- Six upright circuit boards stand in an opening of a robot's deck. This part guides one edge of each, just below the deck.
- Datum: edge of the opening, y = 0, with y pointing away from the opening; x from the robot's middle.
- Boards: 1.6 mm thick, at x 81, 102, 133.5, 165, 186 and 207. Their edges reach y 3. They go in from above.
- Supports: two hexagon spacers, 6 mm across flats, with M3 threads 10 deep in their tops, at x 70 and 217, y 7.5.
- Height: the deck's underside is 5.2 mm above the spacers' tops.
- The opening itself must stay clear.
- Load: guiding forces only. The deck has slots 2.4 mm wide over the same places, which take a visitor's push on a board.
- Indoor use; 40 a year.

Only 5.2 mm of height is free, so the rail is a flat bar 4.6 mm thick, 12 mm wide and 166 mm long. It is printed in PETG, which doesn't conduct and needs no tool at this number.

Six notches, 2 mm wide and 3.4 mm deep, take the boards' edges with 0.4 mm of play in thickness and 0.4 mm at the end. Their upper edges are chamfered 0.5 mm, because the boards come from above. They are narrower than the deck's slots, so they guide the board, while a hard push ends in the deck.

Two M3 button-head screws hold the bar on its spacers. Their heads would meet the deck if they stood proud, so they lie in counterbores 6.4 mm wide and 2 mm deep. The bar is printed flat with these upward, so neither notches nor counterbores need support.

CAD program (CadQuery, mm):

```python
"""Card rail. Lies under the deck's edge and guides six cards; y = 0 is the edge of the opening."""

import cadquery as cq

OPENING_W = 100
SLOT_X = (81, 102, 133.5, 165, 186, 207)
M3_CLEAR = 3.4
SPACER_Y = 57.5
RAIL_POSTS = (70, 217)
CARD_W = 106
RAIL_X = (63, 229)
RAIL_W = 12
RAIL_T = 4.6
RAIL_NOTCH = 2

notches = (
    cq.Workplane("XY")
    .pushPoints([(x, 0) for x in SLOT_X])
    .rect(RAIL_NOTCH, CARD_W - OPENING_W + 0.8)
    .extrude(RAIL_T)
)

rail = (
    cq.Workplane("XY")
    .center(sum(RAIL_X) / 2, RAIL_W / 2)
    .rect(RAIL_X[1] - RAIL_X[0], RAIL_W)
    .extrude(RAIL_T)
    .edges("|Z")
    .fillet(3)
    .cut(notches)
)
rail = rail.faces(">Z").edges("|Y").filter(lambda e: e.Center().y < 2).chamfer(0.5)
rail = (
    rail.faces(">Z")
    .workplane(origin=(0, 0, RAIL_T))
    .pushPoints([(x, SPACER_Y - OPENING_W / 2) for x in RAIL_POSTS])
    .cboreHole(M3_CLEAR, 6.4, 2)
)

result = rail
```
